- Inner frame of a 172 g folding quadcopter; 100,000 a year; dry, 0 to 40 °C.
- Datum: centreline, nose at -y, z = 0 on the belly cover.
- Front arms: axes (±25.2, -21), swing 116°, roots at z 4.7, 5 mm stubs down to z 1.5. Upper bearing plates seat at z 11.35, fixed at (±13.5, -13) and (±13.5, -29).
- Each arm lifts 0.78 N, 97 mm from the centreline.
- Battery: 30 wide, base z 1.05, enters from the tail, front end y -9.5; its connector hangs down to z 5.2.
- Main board: underside z 16.5, fixed at (0, -40) and (0, -18).
- Camera bracket below: fixed at (±8.5, -44.2), 1.5 mm pins at (±3.5, -44.2).
- Belly cover: fixed at (±7, -33.4) and (±5, 49.5).
- Canopy: seam z 11.4, fixed at (±20.7, -51.5); a 7.5 mm light bar straddles the seam.
- Rear arms' leads rise beside the battery at y 10.
- Seven camera and video wires rise from the belly to the main board at y -25, within 7 mm of the centreline.
- Nose board: 30 x 7 x 0.8 mm, upright across the nose, rear face at y -68, centre at z 11.4; glued in.

The tray has to join two lifting arms just ahead of an open battery bay. At this volume an ABS moulding can carry every seat in one piece, with 1.0 mm walls.

Two cross walls link the hinge seats at y -13 and -29. The rear one is cut low for the battery connector, so I count only the front one. At 1 x 8.85 mm its section modulus is 13 mm³, and 0.78 x 97 = 76 N·mm gives about 6 MPa.

Each arm's stub turns in a 5.2 mm bore. The arm swings through a slot in the side wall whose braced ends are its stops. Ribs guide the battery with at least 0.2 mm at each side, and a bulkhead stops its front end. Outside the guides, a groove in each flank takes a rear arm's lead, walled off from the battery. Two 25 x 24 mm windows lighten the floor and let air reach the pack.

The model, in build123d:

```python
"""Tray, in the whole craft's coordinates: the brief's z = 0 lies at TRAY_Z, 29.8 mm up."""

import math
from functools import cache
from build123d import *

def both_sides(half):
    """A symmetric outline from its +x half, listed from front to back."""
    return [*half, *((-p[0], *p[1:]) for p in reversed(half) if p[0])]


def pairs(*places):
    """Each place and its mirror image."""
    return [(side * x, y) for x, y in places for side in (1, -1)]


def oblong(width, length, radius=0, x=0, y=0):
    return [(x + i * width / 2, y + j * length / 2, radius) for i, j in ((1, -1), (1, 1), (-1, 1), (-1, -1))]


def turned(points, degrees, x=0, y=0):
    """Plan points turned about z, then shifted."""
    c, s = math.cos(math.radians(degrees)), math.sin(math.radians(degrees))
    return [(x + p[0] * c - p[1] * s, y + p[0] * s + p[1] * c, *p[2:]) for p in points]


WALL, RIB, DRAFT, PLAY = 1.0, 1.0, 1.0, 0.1
BOSS_DRAFT = 0.6
SMALL_PILOT = 1.1
SMALL_BOSS = 3.2
LARGE_PILOT, LARGE_CLEAR, LARGE_WELL, LARGE_BOSS = 1.3, 1.9, 4.0, 3.6
PIVOT_X, FRONT_PIVOT_Y, REAR_PIVOT_Y = 25.2, -21, 38.7
FRONT_ARM_Z, REAR_ARM_Z, REAR_TOE_IN, FOLD = 31, 7, 2.7, 116
ROOT_Z0 = 3.5
ROOT_Z1 = 10
ROOT_CORNER = (13.7, 2.2)
ROOT_END = (13.7, 13)
ROOT_INNER = (-8, 4)
BEAM_START = (5.3, 17.5)
SEAM_Z = 41.2
TRAY_Z = 29.8
BELLY_Z = 7.2
NOSE_PLAN = [(0, -78), (7, -77.7), (13.5, -76.7), (19.6, -73.7), (24, -67.6), (26.7, -59.5), (28.4, -50.5), (30, -39.5), (30.9, -27.5), (31.2, -15.4)]
SHOULDER_END, SHOULDER_R, NOSE_DRAFT = (16, -1), 2.5, 1.5
CHIN = [(-80, 33.7), (-48, TRAY_Z, 40), (10, TRAY_Z)]
CHIN_R = 1.5
BAR_H = 7.5
BAR_END_Y = -49.2
WAIST_X = 18.4
STUB_D = 5
STUB_Z = 0.3
SOCKET_D = 7.6
SLOT_Z = 3.2
RETAINER_Z = 10.15
RETAINER_SCREWS = [(-11.7, 8), (-11.7, -8)]
GUSSET_L = 3.2
FRONT_STOPS = (3, (-2.4, 11.1))
STOP_POST_D = 3
STOP_TIES, STOP_T = [((1.9, -2.6), (1.5, -16.9)), ((-1.6, -3.1), (-1.6, -15.4))], 1.2  # from, to
STRUT_T = 1.5
NOSE_SCREWS = pairs((20.7, -51.5))
NOSE_BOSS_Z = 42.5
BELLY_SCREWS, BELLY_BOSS_Z, SPIGOT = pairs((7, -33.4), (5, 49.5)), 24, 0.6
YOKE_SCREWS, YOKE_PINS, PIN_D = pairs((8.5, -44.2)), pairs((3.5, -44.2)), 1.5
TRAY_END_Y, TAIL_Y, LOW_WALL_Y, LOW_WALL_Z, WIRE_WINDOW = 49.4, 57, 4, 33.5, oblong(17, 7, 2, 0, -24.5)
CROSS_WALL_Z, CONNECTOR_ROOM = FRONT_ARM_Z + RETAINER_Z - 1.5, 0.4
FLOOR_WINDOWS = [oblong(25, 24, 3, 0, y) for y in (5.5, 32)]  # under the pack, for air and lightness
GUIDE_X = 15.3
GUIDE_RIBS_Y = (-4, 28, 42)
DUCT_L = 8
BOARD_T = 0.8
BOARD_Z = 46.3
BOARD_SCREWS, BOARD_RESTS = [(0, -40), (0, -18)], pairs((14, -39.5))
REAR_SOCKET_Y = 10
NOSE_BOARD_W = 30
NOSE_BOARD_H = 7
NOSE_BOARD_Y = -68
PACK_W = 30
PACK_Y0 = -9.5
PACK_SEAM = 38
CONTACT_W = 10
CONNECTOR_L = 4


def slope(degrees):
    return math.tan(math.radians(degrees))


def corners_of(points):
    """Each corner of a closed outline with the directions into and out of it, and its radius."""
    for a, b, c in zip([points[-1], *points], points, [*points[1:], points[0]]):
        here = Vector(b[:2])
        yield here, (here - Vector(a[:2])).normalized(), (Vector(c[:2]) - here).normalized(), b[2] if len(b) > 2 else 0


def inset(points, by):
    """An anticlockwise outline moved inward."""
    moved = []
    for here, into, out, radius in corners_of(points):
        here += Vector(-(into.Y + out.Y), into.X + out.X) * (by / (1 + into.dot(out)))
        moved.append((here.X, here.Y, radius and max(radius - math.copysign(1, into.cross(out).Z) * by, 0.3)))
    return moved


def outline(points, z=0):
    """The wire through an outline's corners, each rounded by its radius."""
    ends, edges = [], []
    for here, into, out, radius in corners_of(points):
        here += Vector(0, 0, z)
        back = radius * math.tan(math.radians(into.get_angle(out)) / 2)
        ends.append((here - into * back, here + out * back, into, radius))
    for (start, end, into, radius), following in zip(ends, [*ends[1:], ends[0]]):
        if radius:
            edges.append(Edge.make_tangent_arc(start, into, end))
        edges.append(Edge.make_line(end, following[0]))
    return Wire(edges)


def prism(points, z0, z1, draft=DRAFT):
    """An outline at z0, drawn up or down to z1 and narrowing by its draft."""
    return Solid.make_loft([outline(points, z0), outline(inset(points, abs(z1 - z0) * slope(draft)), z1)], ruled=True)


def peg(x, y, d, z0, z1, draft=BOSS_DRAFT):
    """A round post or core pin of diameter d at z0, narrowing toward z1."""
    base, length = Plane((x, y, z0), x_dir=(1, 0, 0), z_dir=(0, 0, z1 - z0)), abs(z1 - z0)
    return Solid.make_cone(d / 2, d / 2 - length * slope(draft), length, base) if draft else Solid.make_cylinder(d / 2, length, base)


def across(profile, half=60):
    """A side profile of (y, z) corners, drawn right across the craft."""
    return Solid.extrude(Face(Plane.YZ.offset(-half) * outline(profile)), (2 * half, 0, 0))


def beneath(line, depth=-60):
    """All that lies under a line of the side view."""
    return across([(line[0][0], depth), (line[-1][0], depth), *reversed(line)])


def spun(profile, degrees=360):
    """A profile of (radius, z) corners, revolved about z."""
    return Solid.revolve(Face(Plane.XZ * outline(profile)), degrees, Axis.Z)


def rim_of(builder, way):
    """The edges round all faces that look up (1) or down (-1)."""
    edges = [e for face in builder.faces() if way * face.normal_at().Z > 0.5 for e in face.edges()]
    return [e for e in edges if sum(e.is_same(other) for other in edges) == 1]


def block(x0, x1, y0, y1, z0, z1):
    return Pos(x0, y0, z0) * Solid.make_box(x1 - x0, y1 - y0, z1 - z0)


def rib(x0, x1, y0, y1, tip_z, root_z):
    """A rib of that size at its tip, thickening toward its root."""
    return prism(oblong(abs(x1 - x0), y1 - y0, 0, (x0 + x1) / 2, (y0 + y1) / 2), tip_z, root_z, -BOSS_DRAFT)


def web(start, end, tip_z, root_z, thickness=RIB):
    """A rib from one point of the plan to another."""
    run = Vector(end) - Vector(start)
    return Pos(*start) * Rot(0, 0, math.degrees(math.atan2(run.Y, run.X))) * rib(0, run.length, -thickness / 2, thickness / 2, tip_z, root_z)


def bosses(places, d, tip_z, root_z):
    """Posts of diameter d at their tips; also wells, from their floors to their mouths."""
    return [peg(x, y, d, tip_z, root_z, -BOSS_DRAFT) for x, y in places]


def holes(places, d, z0, z1):
    """Plain holes, each formed by a pin."""
    return [peg(x, y, d, z0, z1, 0) for x, y in places]


def nose_outline(by, z):
    """Plan of nose and shoulders, moved inward."""
    half = inset(both_sides([*NOSE_PLAN, SHOULDER_END]), by)[: len(NOSE_PLAN) + 1]
    curve = [Vector(-x, y, z) for x, y, _ in half[-2:0:-1]] + [Vector(x, y, z) for x, y, _ in half[:-1]]
    left, right = Vector(*half[-1][:2], z), Vector(-half[-1][0], half[-1][1], z)
    plan = Face(Wire([Edge.make_spline(curve), Edge.make_line(curve[-1], left), Edge.make_line(left, right), Edge.make_line(right, curve[0])]))
    return plan.fillet_2d(max(SHOULDER_R - by, 0.3), plan.vertices().sort_by(Axis.Y)[:2]).outer_wire()


def nose_prism(by, z1, z0=SEAM_Z, draft=NOSE_DRAFT):
    """The nose from z0 to z1, narrowing away from the seam."""
    way = slope(draft) * math.copysign(1, z1 - SEAM_Z)
    return Solid.make_loft([nose_outline(by + way * (z - SEAM_Z), z) for z in (z0, z1)], ruled=True)


@cache
def tray_body(by=0):
    with BuildPart() as body:
        add(nose_prism(by, TRAY_Z - 2, SEAM_Z + bool(by)))
        add(Pos(0, 0, by) * beneath(CHIN), mode=Mode.SUBTRACT)
        if not by:
            fillet([e for e in rim_of(body, -1) if e.center().Y < SHOULDER_END[1] - 2], CHIN_R)
        waist = both_sides([(WAIST_X + 0.2, -20), (WAIST_X + 0.2, TRAY_END_Y, 1.5)])
        add(prism(inset(waist, by), SEAM_Z + bool(by), TRAY_Z + by))
    return body.part


FRONT_HINGE = Pos(PIVOT_X, FRONT_PIVOT_Y, FRONT_ARM_Z)
REAR_HINGE = Pos(-PIVOT_X, REAR_PIVOT_Y, REAR_ARM_Z) * Rot(0, 0, 180 + REAR_TOE_IN)


def mirrored(*solids):
    """Each solid and its mirror image on the other side."""
    return [copy for solid in solids for copy in (solid, solid.mirror(Plane.YZ))]


def hinge_slot(hinge):
    """The gap in the wall through which an arm swings; its two ends are the stops."""
    def on_line(a, b, y):
        return a[0] + (b[0] - a[0]) * (y - a[1]) / (b[1] - a[1]), y

    open_stop = turned([ROOT_CORNER, on_line(ROOT_CORNER, ROOT_END, 30)], -FOLD)
    fan = [*open_stop, (30, 0), on_line(ROOT_INNER, BEAM_START, 22), ROOT_INNER]
    return mirrored(hinge * prism(inset(fan, 0.05), SLOT_Z, 26, -BOSS_DRAFT))


def stop_walls(hinge, room, inner_y, post):
    """The wall on which an unfolded arm bears, the post for a folded one, and the ribs that tie both to the socket."""
    x, y = ROOT_END
    with BuildPart() as wall:
        add(Rot(0, 0, -FOLD) * rib(x, x + STRUT_T, inner_y, y + 2, ROOT_Z1 - 0.2, -1))
        add([web(start, end, SLOT_Z, -1, STOP_T) for start, end in STOP_TIES])
        add([peg(*post, STOP_POST_D, ROOT_Z1 - 1.5, -1, -BOSS_DRAFT), web(Vector(post).normalized() * (SOCKET_D / 2 - 0.6), post, SLOT_Z, -1, STOP_T)])
    return mirrored(*(hinge * wall.part & room).solids())


def stub_bores(hinge):
    """The arms' lower bearings."""
    floor, radius = STUB_Z - 0.4, STUB_D / 2 + PLAY
    return mirrored(hinge * spun([(0, floor), (radius, floor), (radius, ROOT_Z0 - 0.35), (radius + 0.35, ROOT_Z0), (0, ROOT_Z0)]))


def hinge_seat(hinge):
    """Socket for the arm's stub, and the two bosses of its retainer. The cross walls brace them; the gussets are only for rear hinges, which the belly cover carries."""
    root = (TRAY_Z if hinge is FRONT_HINGE else BELLY_Z) + WALL / 2 - hinge.position.Z
    with BuildPart() as seat:
        add(peg(0, 0, SOCKET_D, ROOT_Z0 - PLAY / 2, root, -DRAFT))
        add(bosses(RETAINER_SCREWS, SMALL_BOSS, RETAINER_Z, root))
        add(web(*((x - 0.3, y) for x, y in RETAINER_SCREWS), RETAINER_Z - 1.5, root))
        add(web((0.6 - SOCKET_D / 2, 0), (RETAINER_SCREWS[0][0], 0), SLOT_Z, root, STRUT_T))
        for x, y in RETAINER_SCREWS if hinge is REAR_HINGE else ():
            slant = Plane.XZ.offset(-y - 2) * outline([(x, root), (x, RETAINER_Z - 0.5), (x - SMALL_BOSS / 2, RETAINER_Z - 0.5), (x - SMALL_BOSS / 2 - GUSSET_L, root + 1), (x - SMALL_BOSS / 2 - GUSSET_L, root)])
            add(web((x, y), (x - SMALL_BOSS - GUSSET_L, y), RETAINER_Z, root, RIB + 0.2) & Solid.extrude(Face(slant), (0, -4, 0)))
        add(holes(RETAINER_SCREWS, SMALL_PILOT, RETAINER_Z, RETAINER_Z - 6), mode=Mode.SUBTRACT)
    return mirrored(*(hinge * solid for solid in seat.solids()))


def cross_walls():
    """They tie the two front hinge seats together and carry the arms' lift across the tray. The rear one passes under the battery connector."""
    (x, back_y), (_, front_y) = turned(RETAINER_SCREWS, 0, PIVOT_X - SMALL_PILOT, FRONT_PIVOT_Y)
    root, sill = TRAY_Z + WALL / 2, PACK_SEAM - 3 - CONNECTOR_ROOM
    with BuildPart() as walls:
        add([web((-x, y), (x, y), CROSS_WALL_Z, root) for y in (front_y, back_y)])
        add(prism(oblong(CONTACT_W + 2 + 2 * CONNECTOR_ROOM, CONNECTOR_L, 0, 0, back_y), sill, CROSS_WALL_Z + 1, -DRAFT), mode=Mode.SUBTRACT)
        add(web(BOARD_SCREWS[1], (0, back_y), sill, root, RIB + 0.2))
    return walls.solids()


def bar_window(grow=0):
    """Side view of the light bar, with its round ends."""
    height = BAR_H + 2 * grow
    return across(oblong(50, height, height / 2 - 0.05, BAR_END_Y + grow - 25, SEAM_Z), 40)


def screw_wells(places, top_z, mouth_z):
    """Hollow posts that take a screw from below: the posts, their wells, and the hole and pilot recess at the top."""
    return (bosses(places, LARGE_WELL + 2 * RIB, top_z + SPIGOT, mouth_z + 0.6), bosses(places, LARGE_WELL, top_z - WALL, mouth_z - 3),
            holes(places, LARGE_CLEAR, top_z - WALL, top_z) + [peg(x, y, LARGE_BOSS + 2 * PLAY, top_z, top_z + SPIGOT, -15) for x, y in places])


def pack_mouth():
    """The tray is open at the tail, and its walls are lower under the canopy's skirt."""
    mouth = prism(oblong(PACK_W + 0.4, 30, 0, 0, TRAY_END_Y + 11), TRAY_Z + WALL, SEAM_Z + 2, -BOSS_DRAFT)
    return mouth + prism(oblong(50, 70, 0, 0, LOW_WALL_Y + 35), LOW_WALL_Z, SEAM_Z + 2, -BOSS_DRAFT)


def lead_ducts():
    """A groove in each flank, walled off from the pack, in which a rear arm's lead rises to the board; it is laid in from outside."""
    return mirrored(rib(GUIDE_X + RIB + 0.12, WAIST_X + 2, REAR_SOCKET_Y - DUCT_L / 2 + 0.15, REAR_SOCKET_Y + DUCT_L / 2 - 0.15, TRAY_Z - 0.5, BOARD_Z + 1))


@cache
def make_tray():
    floor, bulkhead_y = TRAY_Z + WALL, PACK_Y0 - 0.15
    posts, wells, bores = screw_wells(NOSE_SCREWS, NOSE_BOSS_Z, TRAY_Z + 0.4)
    with BuildPart() as tray:
        add(tray_body())
        add(tray_body(WALL), mode=Mode.SUBTRACT)
        add(stop_walls(FRONT_HINGE, tray_body(WALL / 2), *FRONT_STOPS))
        add([bar_window(PLAY / 2), pack_mouth(), *hinge_slot(FRONT_HINGE)], mode=Mode.SUBTRACT)
        add(block(-PACK_W / 2, PACK_W / 2, TRAY_END_Y - 1, TAIL_Y, TRAY_Z, floor))
        add([*hinge_seat(FRONT_HINGE), *cross_walls(), *posts])
        add(bosses(BOARD_SCREWS, SMALL_BOSS, BOARD_Z, floor - 0.5) + bosses(BOARD_RESTS, 2, BOARD_Z, floor - 0.5))
        add([peg(x, y, LARGE_BOSS, BELLY_BOSS_Z, TRAY_Z + 0.5, -2 * DRAFT) for x, y in BELLY_SCREWS])
        for y, top in zip(GUIDE_RIBS_Y, (BOARD_Z, LOW_WALL_Z, LOW_WALL_Z)):
            add(mirrored(rib(GUIDE_X, WAIST_X - 0.6, y, y + RIB, top, floor - 0.5)))
        add(mirrored(rib(GUIDE_X, WAIST_X - 0.6, REAR_SOCKET_Y - DUCT_L / 2 - RIB, REAR_SOCKET_Y + DUCT_L / 2 + RIB, BOARD_Z, floor - 0.5)))
        add(mirrored(rib(CONTACT_W / 2 - 0.6, 10, bulkhead_y - RIB, bulkhead_y, SEAM_Z, floor - 0.5)))
        add(rib(-CONTACT_W / 2, CONTACT_W / 2, bulkhead_y - RIB, bulkhead_y, PACK_SEAM - 3, floor - 0.5))
        add(web(BOARD_SCREWS[1], (0, bulkhead_y - CONNECTOR_L - 0.1), SEAM_Z - 1, floor - 0.5, RIB + 0.2))  # takes the pack's push on the connector
        add(mirrored(rib(NOSE_BOARD_W / 2 - 1.2, NOSE_BOARD_W / 2 + 1.2, NOSE_BOARD_Y - 2.1, NOSE_BOARD_Y + 1.1, SEAM_Z - 0.5, 32.8)))
        add(prism(oblong(NOSE_BOARD_W + 2 * PLAY, BOARD_T + PLAY, 0, 0, NOSE_BOARD_Y - BOARD_T / 2), SEAM_Z - NOSE_BOARD_H / 2, SEAM_Z, -BOSS_DRAFT), mode=Mode.SUBTRACT)
        add(wells + bores + stub_bores(FRONT_HINGE) + lead_ducts(), mode=Mode.SUBTRACT)
        add(holes(BOARD_SCREWS, SMALL_PILOT, BOARD_Z, BOARD_Z - 6) + [peg(x, y, LARGE_PILOT + 0.1, BELLY_BOSS_Z, TRAY_Z, DRAFT) for x, y in BELLY_SCREWS], mode=Mode.SUBTRACT)
        add(holes(YOKE_SCREWS, LARGE_CLEAR, TRAY_Z, floor) + holes(YOKE_PINS, PIN_D + PLAY, TRAY_Z, floor), mode=Mode.SUBTRACT)
        add([prism(plan, floor + 0.1, TRAY_Z - 0.1, 0) for plan in (WIRE_WINDOW, *FLOOR_WINDOWS)], mode=Mode.SUBTRACT)
    return tray.part


result = make_tray()
```
